- Sliding contact that takes up to 12 A at 13.56 MHz from the end of a turning capacitor shaft to a fixed strap. Two per machine, 400 a year.
- Datum: the shaft's axis and the outer face of the insulating end plate.
- Shaft: flat silvered end, 10 across, 1.1 below the face in a bore of 14. It turns through half a turn at up to 180 degrees a second.
- Fixing: two M3 threads in the plate, 19 above the axis and 8 apart. The strap, 16 wide, lies on top under the same screws.
- The contact must also push the shaft gently against its far bearing, yet a 0.13 N m motor has to turn it easily.
- Dry air, no grease.

One broad spring would touch at one point, so the current is split over three fingers that spring separately, 4 A each. The wiper is cut by laser from 0.8 phosphor bronze, formed, and silver plated to match the shaft's end.

The fingers are 2.3 wide with slits of 0.8, so together they take 8.5 and dip into the 14 bore without touching it. They are free for 14 mm from root to contact. A rounded crest reaches about 1.4 into the bore, so the shaft bends each finger back by 0.3. That gives about 3.7 N a finger and 3.7 x 14 / (2.3 x 0.8² / 6) = 210 MPa at the root, which spring-hard bronze bears for good.

Together they push the shaft back with 11 N. Even at the shaft's rim, 5 mm out, friction would take well under the motor's torque. The upper end is a plain tab 16 wide with two 3.4 holes, the same width as the strap.

The part in FreeCAD (millimetres):

```python
"""Wiper. Three fingers, each sprung by itself, lie with their crests flat on the silvered end of a rotor shaft and share its current; x runs up from the shaft's axis and z into the bore, and the plate's outer face lies at z = WIPER_T."""

import math
import FreeCAD as App
import Part
from FreeCAD import Vector


def row(count, pitch, middle=0):
    """Evenly spaced places about a middle."""
    return [middle + (k - (count - 1) / 2) * pitch for k in range(count)]


CLEAR = {3: 3.4, 4: 4.5, 5: 5.5, 6: 6.6, 8: 9, 10: 11}
END_T = 8
WIPER_W = 16
WIPER_T = 0.8
WIPER_SCREWS = [(-4, 19), (4, 19)]
WIPER_LINE = [(-4, 0.3), (0, 1.5), (5, 0), (24, 0)]  # up from the shaft's axis, and into the plate's bore
WIPER_FINGERS, WIPER_FINGER_W, WIPER_SLIT, WIPER_ROOT = 3, 2.3, 0.8, 14


def disc(d, z0, z1, x, y):
    """A cylinder from z0 to z1."""
    return Part.makeCylinder(d / 2, z1 - z0, Vector(x, y, z0))


def block(w, h, z0, z1, x, y, r):
    """A block w x h from z0 to z1, with corners of radius r."""
    box = Part.makeBox(w, h, z1 - z0, Vector(x - w / 2, y - h / 2, z0))
    return box.makeFillet(r, [e for e in box.Edges if e.BoundBox.ZLength > (z1 - z0) / 2])


def slot(length, width, z0, z1, x, y):
    """A round-ended slot along x from z0 to z1."""
    r = width / 2
    end = length / 2 - r
    a, b = Vector(x - end, y - r, z0), Vector(x + end, y - r, z0)
    c, d = Vector(x + end, y + r, z0), Vector(x - end, y + r, z0)
    outline = Part.Wire([
        Part.LineSegment(a, b).toShape(),
        Part.Arc(b, Vector(x + length / 2, y, z0), c).toShape(),
        Part.LineSegment(c, d).toShape(),
        Part.Arc(d, Vector(x - length / 2, y, z0), a).toShape(),
    ])
    return Part.Face(outline).extrude(Vector(0, 0, z1 - z0))


def folded(line, t, width, r):
    """A strip bent along a middle line of (x, z), with inside radius r; its width lies evenly about y = 0."""
    across = Vector(0, -1, 0)
    points = [Vector(x, 0, z) for x, z in line]
    ways = [(b - a).normalize() for a, b in zip(points, points[1:])]
    pairs = list(zip(ways[:1] + ways, ways + ways[-1:]))
    shifts = [across.cross(a + b) * (t / 2 / (1 + a.dot(b))) for a, b in pairs]
    corners = [p - s for p, s in zip(points, shifts)] + [p + s for p, s in zip(points, shifts)][::-1]
    corners = [p + across * (width / 2) for p in corners]
    section = Part.Face(Part.makePolygon(corners + corners[:1]))
    strip = section.extrude(Vector(0, width, 0))
    for p, s, (a, b) in list(zip(points, shifts, pairs))[1:-1]:
        inward = s * math.copysign(1, a.cross(b).dot(across))
        for corner, radius in ((p + inward, r), (p - inward, r + t)):
            bend = [e for e in strip.Edges if (e.CenterOfMass - corner).Length < 1e-4]
            strip = strip.makeFillet(radius, bend)
    return strip


pitch = WIPER_FINGER_W + WIPER_SLIT
wiper = folded([(x, z + WIPER_T / 2) for x, z in WIPER_LINE], WIPER_T, WIPER_W, 2 * WIPER_T)
cuts = [block(2 * WIPER_ROOT, WIPER_W, 0, END_T, 0, y, 1) for y in row(2, WIPER_W + WIPER_FINGERS * pitch - WIPER_SLIT)]
cuts += [slot(2 * WIPER_ROOT, WIPER_SLIT, 0, END_T, 0, y) for y in row(WIPER_FINGERS - 1, pitch)]
cuts += [disc(CLEAR[3], 0, WIPER_T, y, x) for x, y in WIPER_SCREWS]
for tool in cuts:
    wiper = wiper.cut(tool)

result = wiper
Part.show(result)
```
